Four lines rise through the greased, hollow base joint of a robot: cables of 15, 11 and 18 mm and a 9 mm hose. They need a fixed lining that keeps them off the turning gears and the grease off them.

Heights are from the underside of the base's deck, upward:

- Deck: 50 mm bore from 0 to 24; four M5 threads on a 70 mm circle in its underside, with 142 mm of flat around them. The heads of nine M10 screws stand on this flat and leave its inner 102 mm free.
- Gears above the deck: a 53 mm bore, turning at up to 900 rpm.
- Lip seal for a 50 mm shaft: from 132 to 140, turning with the turret.
- Turret: 52 mm bore from 140 to 150, open above.
- The lines as bundled need a clear circle of 38 mm; edge bushes at both mouths take 3 mm off the bore.
- No grease may pass the deck.
- Needed: 300 a year.

Two neighbours set the outside: the seal wants 50 mm, and the gears leave 53. At 49.96 mm the tube keeps 1.5 mm from the gears all round. The lines and bushes need 38 + 3 = 41 mm, so the bore is 42 and the wall 4 mm.

C45 steel gives the lip a firm running surface and keeps this thin wall stiff. Turned from hollow bar, little has to be bored out.

An 84 × 6 mm flange bears on the deck's underside, with four 5.5 mm holes for the M5 screws. The tube is 150 mm long above the flange, so it ends level with the turret's bore, 10 mm past the seal.

A groove centred 9 mm above the flange takes an O-ring of 2 mm cord. It lies inside the deck's bore and stops the grease there, and 2.4 mm of wall remains under it. The upper end has a 1.5 mm chamfer. The tube is blackened against rust.

CAD program (FreeCAD, mm):

```python
"""Cable tube. Stands in the base and leads the harness up through the J1 reducer."""

import math
import FreeCAD as App
import Part
from FreeCAD import Vector

SLIP = 0.04  # off the shaft of a locating fit
CLEAR = {3: 3.4, 4: 4.5, 5: 5.5, 6: 6.6, 8: 9, 10: 11, 12: 13.5, 16: 18, 20: 22}


def polar(r, angle, centre=(0, 0)):
    return centre[0] + r * math.cos(math.radians(angle)), centre[1] + r * math.sin(math.radians(angle))


def ring(pcd, count, start=0, centre=(0, 0)):
    return [polar(pcd / 2, start + 360 * k / count, centre) for k in range(count)]


RV50C_OUT_Z = 50  # J1, hollow
J1_SEAT_Z = 120
J1_OUT_Z = J1_SEAT_Z - RV50C_OUT_Z
BASE_DECK_Z = J1_OUT_Z - 24  # the underside of the deck
TUBE_D, TUBE_BORE, TUBE_FLANGE, TUBE_TOP, TUBE_RING_Z = 50, 42, (84, 6), 196, 9
TUBE_SCREWS = ring(70, 4, 45)
TUBE_GROOVE = (TUBE_D - 3.2, TUBE_RING_Z - 1.5, TUBE_RING_Z + 1.5)  # for an O-ring of 2 mm cord: floor, from, to

bore_r = TUBE_BORE / 2
tube_r = (TUBE_D - SLIP) / 2
flange_r = TUBE_FLANGE[0] / 2
bottom = -TUBE_FLANGE[1]
top = TUBE_TOP - BASE_DECK_Z
floor, start, end = TUBE_GROOVE

# (radius, z) corners, with the chamfers and the groove
TUBE = [
    (bore_r, bottom + 1), (bore_r + 1, bottom),
    (flange_r - 0.5, bottom), (flange_r, bottom + 0.5),
    (flange_r, -0.5), (flange_r - 0.5, 0),
    (tube_r, 0),
    (tube_r, start), (floor / 2, start), (floor / 2, end), (tube_r, end),
    (tube_r, top - 1.5), (tube_r - 1.5, top),
    (bore_r + 1, top), (bore_r, top - 1),
]
profile = Part.makePolygon([Vector(r, 0, z) for r, z in TUBE + TUBE[:1]])
tube = Part.Face(profile).revolve(Vector(0, 0, 0), Vector(0, 0, 1), 360)

holes = [Part.makeCylinder(CLEAR[5] / 2, TUBE_FLANGE[1] + 2, Vector(x, y, bottom - 1)) for x, y in TUBE_SCREWS]
result = tube.cut(holes)
Part.show(result)
```
